Design the threaded port that is embedded in the silicone lid of a vacuum gripper. All heights are below the shoulder of the stem that screws into it.

- Stem nose: M10 x 1, 10 mm long. Its end face is a ring 8.6 mm outside and at most 6.5 mm inside. Its thread ends 2 mm from the shoulder, or 4 mm on one type.
- The nose must stop metal to metal at exactly 10 mm, so that the shoulder squeezes the lid's rubber by a fixed amount.
- Tightening 2 N m, about 1,000 N of pull; loosening up to 3 N m. The insert must not turn in the rubber.
- The lid's rubber surrounds it down to 8.9 mm and is 40 mm across. Nothing of the insert may stand higher than 2.4 mm below the shoulder, or reach deeper than 14 mm.
- 0.9 bar of vacuum pulls the lid inward. It should stay flat.
- Air passes through the middle.
- Yearly need: 2,000.

The nose needs a true, hard seat square to its thread, so I turn the insert from brass and cut both in one chucking.

The seat lies 10 mm below the shoulder, round a 6 mm air bore. The nose bears on a ring of π/4 × (8.6² - 6.5²) = 25 mm², which at 1,000 N is 40 MPa. Above the seat is a relief, 10.2 mm across and 2 mm long. The single-point thread runs out into it at full depth, so the nose can reach the seat. That leaves 5.6 mm of thread, of which the nose whose thread ends 4 mm from the shoulder engages 4 mm.

Outside, a 14 mm hub carries a flange 22 mm across and 2.5 mm thick, which stiffens the lid against the vacuum. Eight 2 mm holes on an 18 mm circle let the rubber through. They help the primer's bond but can't replace it: at 3 N m their plugs alone, cut at both faces of the flange, would see 3,000 / 9 / (2 × 25.1 mm²) = 6.6 MPa, close to the rubber's tensile strength of some 8 MPa. The bond over the flange's faces and rim needs to bear only about 0.6 MPa, so the priming must be sound. The flange's edges are broken by 0.3 mm where the rubber wraps round them.

CAD program (CadQuery, mm):

```python
"""Port insert. Its z runs up toward the stem's shoulder from the insert's lower face, 11.9 mm below that shoulder.

HEIGHT, PORT_Z, SHOULDER_Z and INSERT_Z are heights above the gripper's fingertips instead.
"""

import cadquery as cq

HEIGHT = 59
PORT_D = 10
PORT_Z, INSERT_L, HUB_D = 56, 9.5, 14  # PORT_Z is the height of the insert's upper face
FLANGE_D, FLANGE_T, FLANGE_Z = 22, 2.5, 5.5  # keeps the lid flat under vacuum, and is small enough to let it shrink in the mould
SEAT_BORE_D, RELIEF_D, RELIEF_L = 6, 10.2, 2  # the stem's nose is tightened on a flat seat at the foot of the thread
KEY_HOLES, KEY_D, KEY_PCD = 8, 2, 18  # the rubber locks through them
BOSS_SQUEEZE = 0.6  # by the stem's shoulder, when its nose is on the seat: the port's seal, a fifth of the rubber over the insert
NOSE_L = 10
LEAD_IN = 0.3
SHOULDER_Z = HEIGHT - BOSS_SQUEEZE  # the stem's shoulder, with its nose on the seat
INSERT_Z = PORT_Z - INSERT_L
SEAT_Z = SHOULDER_Z - NOSE_L - INSERT_Z  # from the insert's lower face


def half_section(points):
    """A closed outline of (radius, z), to be revolved about z."""
    return cq.Workplane("XZ").polyline(points).close()


def insert_outline():
    """(radius, z) of the insert, from the chamber's end to the port's."""
    hub, flange, top = HUB_D / 2, FLANGE_D / 2, FLANGE_Z + FLANGE_T
    return [(hub - LEAD_IN, 0), (hub, LEAD_IN), (hub, FLANGE_Z), (flange - LEAD_IN, FLANGE_Z), (flange, FLANGE_Z + LEAD_IN), (flange, top - LEAD_IN), (flange - LEAD_IN, top), (hub, top), (hub, INSERT_L)]


relief = SEAT_Z + RELIEF_L
port = [(PORT_D / 2, INSERT_L), (PORT_D / 2, relief), (RELIEF_D / 2, relief), (RELIEF_D / 2, SEAT_Z), (SEAT_BORE_D / 2, SEAT_Z), (SEAT_BORE_D / 2, 0)]  # M10 x 1
keys = cq.Workplane("XY").polarArray(KEY_PCD / 2, 0, 360, KEY_HOLES).circle(KEY_D / 2).extrude(INSERT_L)

result = half_section(insert_outline() + port).revolve(360, (0, 0, 0), (0, 1, 0)).cut(keys)
```
